A pusher propeller for an electric model glider, 4,000 a year. It is a part that users break and replace.

- Drive: 0.36 N·m steadily, 0.44 at peak, at about 13,000 rpm.
- It must still give thrust at a flying speed of 25 m/s.
- It slides on a 6 mm stud with an M6 thread at its end, and is clamped between a flange 15 mm across and a nut 14 mm across. The stud has room for 10 mm of hub.
- The aircraft's boom passes 137 mm from the shaft's axis, in the plane of the propeller.
- It may strike grass, and stands in sun and damp.

The boom limits the radius to 137 mm. I take a diameter of 254 mm, which leaves 10 mm for flexing. At 13,000 rpm the tips move at 173 m/s, well below the speed of sound.

The pitch follows from flying speed. 127 mm at 217 turns a second is 27.5 m/s, so the blades still pull at 25.

Each blade weighs about 7 g, and spinning pulls it outward with some 730 N. At the hub, where the section is about 33 mm², that is 22 MPa. Glass-filled nylon carries this with much in hand, and is stiff enough to hold the pitch.

The blades are widest, 25.5 mm, at a radius of 58 mm, and thin from 4.4 mm at the root to 1.3 at the tip. Trailing edges stay 0.9 mm thick so that they fill in the mould. The hub is 14.5 mm across and 10 long. Its bore is drilled to 6.1 mm after moulding, so it runs true.

The part in CadQuery (millimetres):

```python
"""Propeller."""

import math
import cadquery as cq

TAIL_FOIL = [(0.015, 0.33), (0.06, 0.63), (0.15, 0.89), (0.3, 1), (0.5, 0.92), (0.7, 0.7), (0.85, 0.42), (1, 0)]
COLLET_M = 6
PROP_D = 254
PROP_PITCH = 127
HUB_D = 14.5
HUB_L = 10
BLADE = [(4, 9, 4.4, 8), (12, 12, 4.3, 20), (22, 17, 4, 31), (38, 23, 3.4, 0), (58, 25.5, 2.8, 0), (80, 24, 2.3, 0), (100, 20, 1.9, 0), (115, 15, 1.6, 0), (123, 10, 1.4, 0), (PROP_D / 2, 4.5, 1.3, 0)]
BLADE_EDGE = 0.9


def sin(degrees):
    return math.sin(math.radians(degrees))


def cos(degrees):
    return math.cos(math.radians(degrees))


def tan(degrees):
    return math.tan(math.radians(degrees))


def blade_plane(r, angle):
    """A section's frame, at radius r along +y: x runs from its leading to its trailing edge."""
    angle = angle or math.degrees(math.atan(PROP_PITCH / (2 * math.pi * r)))
    return cq.Plane(origin=(0, r, 0), xDir=(cos(angle), 0, sin(angle)), normal=(0, 1, 0))


def blade_sections():
    sections = []
    for r, chord, thick, angle in BLADE:
        side = [((u - 0.45) * chord, v * (thick - BLADE_EDGE * u), BLADE_EDGE * u / 2) for u, v in TAIL_FOIL]
        points = [*((x, 0.7 * h + e) for x, h, e in side[::-1]), (-0.45 * chord, 0), *((x, -0.3 * h - e) for x, h, e in side)]
        knots = [math.sqrt(u) for u, _ in TAIL_FOIL]
        section = cq.Workplane(blade_plane(r, angle)).spline(points, parameters=[*(-k for k in knots[::-1]), 0, *knots]).close()
        sections.append(section.val())
    return sections


blade = cq.Workplane(obj=cq.Solid.makeLoft(blade_sections()))

hub_end_r = HUB_D / 2 - HUB_L / 2 * tan(1)
hub = (
    cq.Workplane("XZ")
    .polyline([(0, -HUB_L / 2), (hub_end_r, -HUB_L / 2), (HUB_D / 2, 0), (hub_end_r, HUB_L / 2), (0, HUB_L / 2)])
    .close()
    .revolve(360, (0, 0), (0, 1))
)
bore = cq.Workplane("XY").circle(COLLET_M / 2 + 0.05).extrude(HUB_L, both=True)

result = hub.union(blade).union(blade.rotate((0, 0, 0), (0, 0, 1), 180)).cut(bore)
```
